A pair of these carries the middle finger of a powered prosthetic hand, one on each side of a worm wheel. 240 a year.

Datum: knuckle pin; finger along −x, palm toward +y.
- Turns on the 3 mm knuckle pin. Two 1.5 mm pins from the wheel drive it, 2.95 from the datum, at 43.5 and 163.5 degrees.
- Grips the 2.5 mm end of the middle joint's pin at x=−34.
- Width available: 1.25 mm, between wheel and link.
- A 2.45 mm crank pin circles the middle joint at 4.3 radius, on the palm side.
- The finger stops against the fixed housing: 31.5 degrees back, on a face at y=−5.9, x=−5.9 to −3.9; 58.5 degrees closed, under a face at y=1.5, x=6 to 7.6. Clear radius round the pin: 8.5.
- Loads per pair: 57.5 N across the middle joint; 1.5 N m into either stop.

Only 1.25 mm is free beside the wheel, so the bone has to be a thin, hard plate: 1.2 mm spring strip, laser-cut, with its pin holes drilled and reamed in one jig so that both plates of a pair match.

Just beyond the hub and its lobes the plate is 5.4 mm deep. There, 26 mm from the load, the pair sees 57.5 × 26 = 1,500 N mm on 2 × 1.2 × 5.4² / 6 = 11.7 mm³, or about 130 MPa. Hard-rolled 301 takes that easily.

Toward the middle joint the palm side is cut down to y=0.3, because the crank pin swings in there as the finger closes. The eye round the joint has a radius of 2.9 mm, which leaves 0.17 mm to that pin.

Two lobes on the hub are the finger's end stops. Each has a flat that lies full on its housing face at the end of travel. Cutting them in the same outline saves separate stops and fixes the range by the drawing.

The part in build123d (millimetres):

```python
"""Long beam."""

import math
from collections import namedtuple
from build123d import *

SLOT_FLOOR = -5.9
FOOT_BOTTOM = 1.5
PIN_D = 3
RUNNING = 0.05
DRIVE_PIN_D, DRIVE_PIN_R, DRIVE_PIN_ANGLES = 1.5, 2.95, (30, 150)
JOINT_PIN = (3, 2.5)
BEAM_T = 1.2
BEAM_HUB_R = 4.8
JOINT_R = 2.9
OPEN_LOBE = [(0, 0), (-2.4, -3.9), (-3.9, SLOT_FLOOR), (-5.9, SLOT_FLOOR), (-7.2, -1)]
SHUT_LOBE = [(0, FOOT_BOTTOM), (7.6, FOOT_BOTTOM), (7.4, 3.2, 1), (-1.5, 7)]
Finger = namedtuple("Finger", "at splay bone flex bend crank travel root ball bow tip")
FINGERS = {
    "Index": Finger((-69, 8, 24.5), 11, 34, 11, 14, 69, (-12, 78), 7.7, 7, (0.5, 0.3), [(-12, -0.2, 0.4, 6.7, 6.8), (-23, 0.3, 0.9, 6, 6.2), (-30, 1, 0.4, 5.1, 5.6), (-36, 1, -0.2, 4.4, 5)]),
    "Middle": Finger((-73.5, 6, 7.5), 8, 34, 9.5, 67, 86, (-41, 49), 8, 7.3, (-0.5, 0.4), [(-12, 0.1, -0.4, 7, 7), (-24, 0.2, -0.8, 6.6, 6.6), (-31.5, 0.8, -1.2, 6.2, 6.3), (-36.5, 4, -2, 5.4, 5.8), (-40, 7.5, -3, 5, 5.5)]),
    "Ring": Finger((-69, 7, -9.5), 1, 30, 20, 63, 95, (-44, 46), 7.8, 7, (0, 0.4), [(-11, 0, 0, 6.6, 6.6), (-21, 0.2, 0, 6.2, 6.2), (-27.5, 0.8, -0.3, 5.8, 5.9), (-33, 3.6, -0.7, 5.1, 5.4), (-38, 7, -1.1, 4.7, 5.2)]),
    "Little": Finger((-62, 9.5, -26), -9, 24, 29, 52, 99, (-40, 50), 7.4, 6.5, (0.5, 0.3), [(-9, 0, 0.2, 6, 6), (-14, 0, 0.4, 5.6, 5.6), (-18, 0.4, 0.6, 5.2, 5.3), (-21.5, 2.6, 1, 4.5, 4.8), (-25, 6, 1.4, 4.1, 4.6)]),
}
THUMB_ANGLE = 21
THUMB_RANGE = (-45, 21)


def outline(corners):
    """A face in the XY plane from corners (x, y) or (x, y, radius)."""
    points, ends = [Vector(c[0], c[1]) for c in corners], []
    for k, (c, p) in enumerate(zip(corners, points)):
        u, v = (points[k - 1] - p).normalized(), (points[(k + 1) % len(points)] - p).normalized()
        if len(c) < 3:
            ends.append((p, None, p))
            continue
        half = math.radians(u.get_angle(v)) / 2
        ends.append((p + u * c[2] / math.tan(half), p + (u + v).normalized() * c[2] * (1 / math.sin(half) - 1), p + v * c[2] / math.tan(half)))
    edges = []
    for k, (a, mid, b) in enumerate(ends):
        edges += [Edge.make_three_point_arc(a, mid, b)] if mid is not None else []
        edges += [Edge.make_line(b, ends[(k + 1) % len(ends)][0])] if (b - ends[(k + 1) % len(ends)][0]).length > 1e-6 else []
    face = Face(Wire(edges))
    return face if face.normal_at().Z > 0 else -face


def polar(radius, degrees):
    return radius * math.cos(math.radians(degrees)), radius * math.sin(math.radians(degrees))


WHEEL_TURN = {**{name: f.flex + sum(f.travel) / 2 for name, f in FINGERS.items()}, "Thumb": sum(THUMB_RANGE) / 2 - THUMB_ANGLE}
DRIVE_HOLES = {name: [polar(DRIVE_PIN_R, degrees + turn) for degrees in DRIVE_PIN_ANGLES] for name, turn in WHEEL_TURN.items()}


def beam_outline(bone):
    """Its palm side is cut away behind the middle joint, where the crank pin lies in a fist."""
    return [(-3, -1.7), (-10, -1.7, 8), (-16, -2.8, 8), (-bone, -2.8), (-bone, 0.3), (6 - bone, 0.3, 3), (11 - bone, 3.7, 8), (-1, 3.7)]


name = "Middle"

f = FINGERS[name]
with BuildPart() as part:
    with BuildSketch():
        Circle(BEAM_HUB_R)
        add(outline(beam_outline(f.bone)))
        add([outline(lobe).rotate(Axis.Z, f.flex + end) for lobe, end in zip((OPEN_LOBE, SHUT_LOBE), f.travel)])
        Circle(PIN_D / 2 + RUNNING / 2, mode=Mode.SUBTRACT)
        with Locations((-f.bone, 0)):
            Circle(JOINT_R)
            Circle(JOINT_PIN[1] / 2, mode=Mode.SUBTRACT)
        with Locations(*DRIVE_HOLES[name]):
            Circle(DRIVE_PIN_D / 2, mode=Mode.SUBTRACT)
    extrude(amount=BEAM_T)

result = part.part
```
